Behind the 90 mm mast of an indoor robot, its white dome (half an ellipsoid, radius 161 mm, height 88, shell 3 mm thick) has an opening that lets the dome's shells slide off past the mast, and this part closes it. Measured from the mast's axis with x forward, the opening is 108.6 mm wide, round at the rear about x = −55 and straight across at x = 5.3, with front corners of 5.3 mm radius. A ledge under the dome's skin supports its rim only behind x = −60, and two 6 mm magnets lie there at x −88, y ±24, facing up 58 mm above the dome's base. It must open without tools, show no fastener and continue the dome's surface; 100 a year.

The ledge stops at x = −60 and the magnets pull at −88, so the cover can be its own lever. A finger pressing beside the mast, near x = 0, works on 60 mm against the magnets' 28 and tips the rear edge up with about half their pull. No handle is needed.

I sinter it in PA12 and paint it white. The cover is a 3 mm piece of the dome's own ellipsoid with two 10 mm bosses underneath. Forming it from sheet would need a tool, a trimming jig and glued-on bosses for 100 pieces a year.

The outline is 0.3 mm inside the nominal edge, which makes a 0.6 mm seam with the opening. A 93 mm cut-out leaves 1.5 mm round the mast, so paint doesn't rub, and gives the cover two legs beside the tube. Each boss ends level with the magnets' faces and has a 6.1 mm bed, 3 deep, for a magnet of its own.

CAD program (CadQuery, mm):

```python
"""Top cover, in its place on the robot: z = 0 is the floor, 205 below the dome's base."""

import cadquery as cq

WALL = 3
SEAM = 0.3
DOME_R, DOME_H, DOME_Z, DOME_HOLE = 161, 88, 205, 93
COVER_R, COVER_CENTRE, COVER_FRONT = 54, -55, 5
MAGNETS, MAGNET_Z = [(-88, -24), (-88, 24)], 263
MAGNET_BED = 6.1


def dome_body(depth):
    """Half an ellipsoid that lies so deep under the dome's skin."""
    r, h = DOME_R - depth, DOME_H - depth
    return (
        cq.Workplane("XZ", origin=(0, 0, DOME_Z))
        .moveTo(0, 0)
        .lineTo(0, h)
        .ellipseArc(r, h, 90, 180)
        .close()
        .revolve(360, (0, 0, 0), (0, 1, 0))
    )


def cover_plan(grow):
    r = COVER_R + grow
    front = COVER_FRONT + grow
    corner = 5 + grow  # the opening's corner radius, less the seam
    return (
        cq.Workplane("XY")
        .moveTo(COVER_CENTRE, r)
        .threePointArc((COVER_CENTRE - r, 0), (COVER_CENTRE, -r))
        .lineTo(front - corner, -r)
        .tangentArcPoint((front, corner - r), relative=False)
        .lineTo(front, r - corner)
        .tangentArcPoint((front - corner, r), relative=False)
        .close()
    )


layer = (
    dome_body(0)
    .intersect(cover_plan(-SEAM).extrude(2 * DOME_Z))
    .cut(dome_body(WALL))
)

# magnet bosses
bosses = (
    cq.Workplane("XY", origin=(0, 0, MAGNET_Z))
    .pushPoints(MAGNETS)
    .circle(10 / 2)
    .extrude(DOME_Z + DOME_H - MAGNET_Z)
    .intersect(dome_body(WALL / 2))
)

dome_hole = cq.Workplane("XY", origin=(0, 0, DOME_Z)).circle(DOME_HOLE / 2).extrude(2 * DOME_H)
magnet_beds = (
    cq.Workplane("XY", origin=(0, 0, MAGNET_Z))
    .pushPoints(MAGNETS)
    .circle(MAGNET_BED / 2)
    .extrude(3)
)

cover = bosses.union(layer).cut(dome_hole).cut(magnet_beds)

result = cover
```
